A robot hand presses objects of up to 1 kg, 20 to 80 mm across, against its palm. The palm needs a soft surface that grips them and helps to centre them.

Positions are from the centre of the wrist's joint face, X to the thumb, Y to the fingertips, Z out of the palm.
- It lies on the palm shell's flat deck at z = 16, which spans x = -48 to 46.
- The deck has two round holes, 6.2 mm, at (-28, 52) and (30, 76), through a 2 mm wall.
- Lips of 12.3 mm radius stand round the knuckles at (-32, 100.8), (0, 104.8) and (32, 104.8).
- Between the knuckles a thin wall joins these lips. Its rear face lies on the straight line from (-43.7, 96.15) to (44, 103.45).
- The thumb's base fills the corner beyond x = 8 and below y = 33.
- The round wrist, radius 24 to 25, rises through the deck up to y = 23.
- Top no higher than z = 26.
- Dry rooms; 20 right-hand pads a year.

The surface should be hollow, so that a ball or a bar settles in the middle. That makes the thickness vary, from 2.3 mm in the palm's centre to about 8 mm at the sides, and rules out cutting it from sheet. I press it in NBR; the flat underside keeps the mould simple.

Two round keys, 6 mm across and 1.5 mm tall, drop into the deck's holes. They place the pad while its adhesive sets, and being shorter than the 2 mm deck they don't reach the mechanism below.

The edge follows its neighbours at a small distance: 0.15 mm from the knuckles' lips and the wall between them, and 0.3 from the wrist. From the thumb's base it stays at least 1.6 mm away, so the program's cut at 0.4 mm round that base removes nothing. The rim is rounded, by 6 mm on the little finger's side and 2 mm on the thumb's.

The model, in CadQuery:

```python
"""Right palm pad."""

import cadquery as cq

WRIST_R, NECK_L, NECK_END_R, NECK_RISE, NECK_EDGE_R = 24, 23, 24.7, 1.3, 4
DECK_Z = 16
PAD_PLAN = [(-18, 15), (-23.7, 19.7), (-36.6, 39.5), (-43.5, 55.3), (-47, 71), (-46.3, 85.7), (-43.7, 96), (44, 103.3), (45.3, 70.3), (37, 57.5), (22.5, 52), (13, 44.5), (8, 32), (5.5, 20)]
PAD_TOP_PLAN = [(-14, 19), (-19, 22.5), (-31.3, 41), (-38.3, 56.5), (-42, 71), (-42.3, 85), (-41, 95.8), (41.5, 103), (41, 69.5), (34.5, 60), (21, 55), (11, 46.5), (6, 33), (3.5, 22)]
PAD_TOP_Z, PAD_WRIST_GAP, PAD_RIM_R = 26, 0.3, (6, 2)  # the rim is rounded more on the little finger's side than on the thumb's
DISH = [(10, 18.3, 6), (40, 18.3, 8), (70, 18.5, 8.5), (90, 19.3, 7.5), (108, 20, 6)]  # y, height in the middle, rise to the rims
DISH_HALF = 50
PAD_KEYS, PAD_KEY_D, PAD_KEY_H = [(-28, 52), (30, 76)], 6, 1.5
SCALLOP_R, SCALLOP_BACK, LIP_T = 11.4, 1.2, 0.9
KNUCKLES = [(-32, 102), (0, 106), (32, 106)]  # little, middle, index
SWING_AT = (26, 19.4, 17)
SWING_YAW = 8
BASE_PLAN = [(-12.2, 6.5), (-12.2, -6.8), (1, -18), (9, -16.5), (15.5, -11), (12.2, -7.5), (12.2, 6.5), (7.2, 12.6), (-7.2, 12.6)]  # along the axis, outward


def plan_wire(plan, z):
    """A palm outline at that height."""
    return (
        cq.Workplane("XY", origin=(0, 0, z))
        .spline(plan[:7])
        .polyline(plan[6:10])
        .spline(plan[9:])
        .close()
        .val()
    )


def neck(wall=0):
    """The round wrist; a negative wall makes it larger by about that much."""
    sections = [
        cq.Workplane(cq.Plane((0, y, z), (0, 0, -1), (0, 1, 0))).circle(radius).val()
        for y, z, radius in ((0, 0, WRIST_R - wall), (NECK_L - wall, NECK_RISE, NECK_END_R - wall * 0.7))
    ]
    return cq.Workplane(obj=cq.Solid.makeLoft(sections)).edges(">Y").fillet(NECK_EDGE_R - wall)


def above_dish():
    """All that lies over the hollow of the palm."""
    sections = []
    for y, middle, rise in DISH:
        rim = middle + rise
        sections.append(
            cq.Workplane("XZ", origin=(0, y, 0))
            .moveTo(-DISH_HALF, rim)
            .threePointArc((0, middle), (DISH_HALF, rim))
            .lineTo(DISH_HALF, 2 * PAD_TOP_Z)
            .lineTo(-DISH_HALF, 2 * PAD_TOP_Z)
            .close()
            .val()
        )
    return cq.Workplane(obj=cq.Solid.makeLoft(sections))


def scallops(more=0):
    """The openings in which the knuckles stand and spread."""
    return (
        cq.Workplane("XY")
        .pushPoints([(x, y - SCALLOP_BACK) for x, y in KNUCKLES])
        .circle(SCALLOP_R + more)
        .extrude(2 * PAD_TOP_Z)
    )


def thumb_base(more):
    """The room of the thumb base, whose outline lies on the axis that the thumb swings about."""
    return (
        cq.Workplane("XY", origin=SWING_AT)
        .transformed(rotate=(0, 0, SWING_YAW - 90))  # its +X points to the right hand's wrist
        .polyline([(-s, r) for s, r in BASE_PLAN])
        .close()
        .offset2D(more, "intersection")
        .extrude(PAD_TOP_Z, both=True)
    )


def pad_slab():
    """The palm pad's hollowed slab, before the knuckles, the wrist and the thumb take their room."""
    outlines = [plan_wire(PAD_PLAN, DECK_Z), plan_wire(PAD_TOP_PLAN, PAD_TOP_Z)]
    slab = cq.Workplane(obj=cq.Solid.makeLoft(outlines)).cut(above_dish())
    rim = (
        slab.faces(cq.selectors.NearestToPointSelector((0, 70, PAD_TOP_Z)))
        .edges()
        .sort(lambda e: e.Center().x)
    )
    little_side = rim[0].val().Center().toTuple()
    slab = rim[-3:].fillet(PAD_RIM_R[1])
    return slab.edges(cq.selectors.NearestToPointSelector(little_side)).fillet(PAD_RIM_R[0])


def make_right_palm_pad():
    keys = (
        cq.Workplane("XY", origin=(0, 0, DECK_Z))
        .pushPoints(PAD_KEYS)
        .circle(PAD_KEY_D / 2)
        .extrude(-PAD_KEY_H)
    )
    return (
        pad_slab()
        .cut(scallops(LIP_T + 0.15))
        .cut(neck(-PAD_WRIST_GAP))
        .cut(thumb_base(0.4))
        .union(keys)
    )


result = make_right_palm_pad()
```
